- Joins a pump casing to its motor and carries the front bearing. Datum: the casing's joint face; plus is toward the motor, and 90° is up.
- Casing: six M10 holes at radius 123, at 0, 50, 130, 180, 240 and 300°.
- Backplate: flange to radius 115, 0.05 proud of the datum, with a spigot 207.92 across and 5 long. Water pushes it back with 36 kN.
- Motor frame: bore 158, face at 50; three M6 holes at radius 89, at 90, 211 and 329°, bolted from the pump side.
- Bearing 35 × 80 × 21 from 17 to 38, held both ways. Lip seal 52 across, 7.5 to 14.5.
- A 62 mm slinger turns at 2 to 5; its water must run out below.
- The winding reaches forward to 42, between radii 49 and 63 there, and widens evenly to radius 74 at 62; stay 4 mm away.
- The joint sticks with age and must be levered open.
- Splashed outdoors. 5,000 a year.

The 36 kN passes through six lugs, so they set the design. They are solid and 14 mm thick. Gravity die casting in A356 can feed such thick places with risers, and ageing lifts the yield to about 140 N/mm².

A cone runs from the wide rim to the frame, and a second, inner one carries the bearing boss. Bearing seat and frame spigot are turned in one chucking, and the pump side from that spigot, so all the centres agree. The frame spigot is 157.96 across, for 0.04 of play. A step in front and a circlip groove behind hold the bearing.

Three windows in the cone let a spanner reach the M6 bolts, and a fourth at the bottom lets the water out. Pockets over the lugs give room for washers and a socket. Two notches in the rim, 16 wide and 3 deep, take a lever.

The model, in FreeCAD:

```python
"""Bracket."""

import math

import FreeCAD as App
import Part
from FreeCAD import Vector

BOLT_R = 123
BOLT_ANGLES = (0, 50, 130, 180, 240, 300)
NIP = 0.05
PILOT_R = 104
PILOT_L = 5
BRACKET_L, RIM_R, RIM_T, LUG_R, LUG_T = 50, 125, 7, 13, 14
CONE_R, SOCKET_R, PRY_W, PRY_DEPTH, PRY_ANGLES = 121, 12, 16, 3, (75, 255)
BOLT_HOLE, TIE_HOLE = 11, 6.6  # for M10 and M6
FRAME_R = 85
SPIGOT_L = 5
SLIP = 0.02
STOP_R, EDGE = 79, 0.6  # the motor frame's bore; chamfer of seats and spigots
TIE_R, TIE_ANGLES, TIE_LUG_R, TIE_LUG_T = 89, (90, 211, 329), 7.5, 7
FRONT_BEARING = (35, 80, 21)
FRONT_SEAT_Z = 17
LIP_SEAL, LIP_SEAT_Z, NOSE_R, NOSE_Z = (35, 52, 7), 14.5, 31, 6.5  # DIN 3760 AS
DRAFT = math.tan(math.radians(2))


def around(shape, angles):
    """Copies of the shape, turned about z."""
    return [shape.rotated(Vector(), Vector(0, 0, 1), a) for a in angles]


def outline(*corners):
    """A polygon in the XZ plane; a third number rounds that corner."""
    points = [Vector(c[0], 0, c[1]) for c in corners]
    path = []
    for i, point in enumerate(points):
        if len(corners[i]) == 3:
            radius = corners[i][2]
            back = (points[i - 1] - point).normalize()
            ahead = (points[(i + 1) % len(points)] - point).normalize()
            half = back.getAngle(ahead) / 2
            tangent = radius / math.tan(half)
            middle = (back + ahead).normalize() * (radius / math.sin(half) - radius)
            path.append([point + back * tangent, point + middle, point + ahead * tangent])
        else:
            path.append([point])
    edges = []
    for i, part in enumerate(path):
        edges.append(Part.LineSegment(path[i - 1][-1], part[0]).toShape())
        if len(part) == 3:
            edges.append(Part.Arc(*part).toShape())
    return Part.Face(Part.Wire(edges))


def revolved(*corners):
    """The solid of an outline of (radius, z) about z."""
    return outline(*corners).revolve(Vector(), Vector(0, 0, 1), 360)


def rims(part, *places):
    """The round edges at these (radius, z)."""
    return [e for e in part.Edges if isinstance(e.Curve, Part.Circle)
            for r, z in places if abs(e.Curve.Radius - r) + abs(e.Curve.Center.z - z) < 0.01]


def bore(profile):
    return revolved((0, profile[0][1]), *profile, (0, profile[-1][1]))


def polar(r, angle, z):
    a = math.radians(angle)
    return Vector(r * math.cos(a), r * math.sin(a), z)


def rim_profile(z, inset=0):
    """The rim with its bolt lugs, the corners between them rounded."""
    corner = 6
    far = RIM_R + corner
    turn = math.degrees(math.acos((far ** 2 + BOLT_R ** 2 - (LUG_R + corner) ** 2) / (2 * far * BOLT_R)))

    def rounding(centre, lug):
        radius = corner + inset
        on_rim = centre + (Vector(0, 0, z) - centre).normalize() * radius
        on_lug = centre + (lug - centre).normalize() * radius
        middle = centre + ((on_rim + on_lug) * 0.5 - centre).normalize() * radius
        return on_rim, middle, on_lug

    edges = []
    for a, following in zip(BOLT_ANGLES, BOLT_ANGLES[1:] + (360,)):
        lug = polar(BOLT_R, a, z)
        before = rounding(polar(far, a - turn, z), lug)
        after = rounding(polar(far, a + turn, z), lug)
        edges += [
            Part.Arc(*before).toShape(),
            Part.Arc(before[2], polar(BOLT_R + LUG_R - inset, a, z), after[2]).toShape(),
            Part.Arc(after[2], after[1], after[0]).toShape(),
            Part.Arc(after[0], polar(RIM_R - inset, (a + following) / 2, z),
                     polar(RIM_R - inset, following - turn, z)).toShape(),
        ]
    return Part.Wire(edges)


def slot(r, length, radius, z):
    """A slot along x, its outer centre at r."""
    a, b = Vector(r - length, -radius, z), Vector(r, -radius, z)
    c, d = Vector(r, radius, z), Vector(r - length, radius, z)
    return Part.Wire([
        Part.LineSegment(a, b).toShape(),
        Part.Arc(b, Vector(r + radius, 0, z), c).toShape(),
        Part.LineSegment(c, d).toShape(),
        Part.Arc(d, Vector(r - length - radius, 0, z), a).toShape(),
    ])


def drafted_lug(r, length, radius, z, height):
    return Part.makeLoft([slot(r, length, radius, z), slot(r, length, radius - height * DRAFT, z + height)], True, True)


def rectangle(x, length, width, z):
    x0, x1, y = x - length / 2, x + length / 2, width / 2
    return Part.makePolygon([Vector(x0, -y, z), Vector(x1, -y, z), Vector(x1, y, z), Vector(x0, y, z), Vector(x0, -y, z)])


BOSS_END, CLIP_GROOVE_R, CLIP_GROOVE_W = 46, 41.75, 2.65  # DIN 472


def bracket_windows():
    """Windows in the cone for the three frame bolts, and a drain"""
    window = bore([(12.5, -45), (11, 0)]).translated(Vector(TIE_R + 2, 0, BRACKET_L - TIE_LUG_T))
    return around(window, (*TIE_ANGLES, 270))


def bracket_casting(s=0):
    """s: stock on the faces that are turned."""
    seat, lip, face, end, lean = FRONT_BEARING[1] / 2, LIP_SEAL[1] / 2, NIP - s, BRACKET_L + SPIGOT_L, 0.3 * s
    part = Part.makeLoft([rim_profile(face), rim_profile(RIM_T, (RIM_T - face) * DRAFT)], True, True)
    part = part.fuse(around(drafted_lug(BOLT_R, 10, LUG_R, face, LUG_T - face), BOLT_ANGLES)).removeSplitter()
    part = part.cut(Part.makeCylinder(109, 2 * LUG_T, Vector(0, 0, -LUG_T)))
    part = part.fuse(revolved(
        (PILOT_R - s, face), (CONE_R, face), (CONE_R, RIM_T), (85.5, 45, 3), (FRAME_R, BRACKET_L + s),  # cone
        (STOP_R - SLIP + s + lean, BRACKET_L + s), (STOP_R - SLIP + s, end), (75, end), (74.5, 47, 3), (53, 17.5, 3),
        (45.5, 17.5, 2), (44.5, BOSS_END), (seat - s, BOSS_END), (seat - s - 4 * lean, FRONT_SEAT_Z + s), (35, FRONT_SEAT_Z + s),
        (34.8, 16), (24, 16), (24 + lean, LIP_SEAT_Z - s), (lip - s - lean, LIP_SEAT_Z - s), (lip - s, NOSE_Z),
        (NOSE_R, NOSE_Z, 1), (NOSE_R + 0.5, 12.5, 1), (56, 12.5, 6), (79, 44, 2), (102.4, 11.5, 3), (102.7, PILOT_L + 1),
        (PILOT_R - s - lean, PILOT_L + 1 - s))).removeSplitter()

    # room for washer and socket
    socket = bore([(SOCKET_R, 0, 1.5), (SOCKET_R + 0.5, 10)]).translated(Vector(BOLT_R, 0, LUG_T))
    part = part.cut(around(socket, BOLT_ANGLES)).removeSplitter()

    # notches to lever the casing off its O-ring
    spread = 2 * 2 * PRY_DEPTH * math.tan(math.radians(10))
    notch = Part.makeLoft([rectangle(RIM_R, 20 + spread, PRY_W + spread, -PRY_DEPTH),
                           rectangle(RIM_R, 20, PRY_W, PRY_DEPTH)], True, True)
    part = part.cut(around(notch, PRY_ANGLES))

    part = part.cut(bracket_windows())
    tie_lug = drafted_lug(TIE_R, 6, TIE_LUG_R, BRACKET_L - TIE_LUG_T, TIE_LUG_T + s)
    return part.fuse(around(tie_lug, TIE_ANGLES)).removeSplitter()


groove = FRONT_SEAT_Z + FRONT_BEARING[2]
bracket = bracket_casting()
bracket = bracket.makeChamfer(EDGE, rims(bracket, (FRONT_BEARING[1] / 2, BOSS_END), (LIP_SEAL[1] / 2, NOSE_Z),
                                         (STOP_R - SLIP, BRACKET_L + SPIGOT_L), (PILOT_R, NIP)))
bracket = bracket.cut(Part.makeCylinder(CLIP_GROOVE_R, CLIP_GROOVE_W, Vector(0, 0, groove)))
bolt_hole = Part.makeCylinder(BOLT_HOLE / 2, BRACKET_L + SPIGOT_L, Vector(BOLT_R, 0, 0))
tie_hole = Part.makeCylinder(TIE_HOLE / 2, BRACKET_L + SPIGOT_L, Vector(TIE_R, 0, 0))
bracket = bracket.cut(around(bolt_hole, BOLT_ANGLES) + around(tie_hole, TIE_ANGLES))

result = bracket.removeSplitter()
Part.show(result)
```
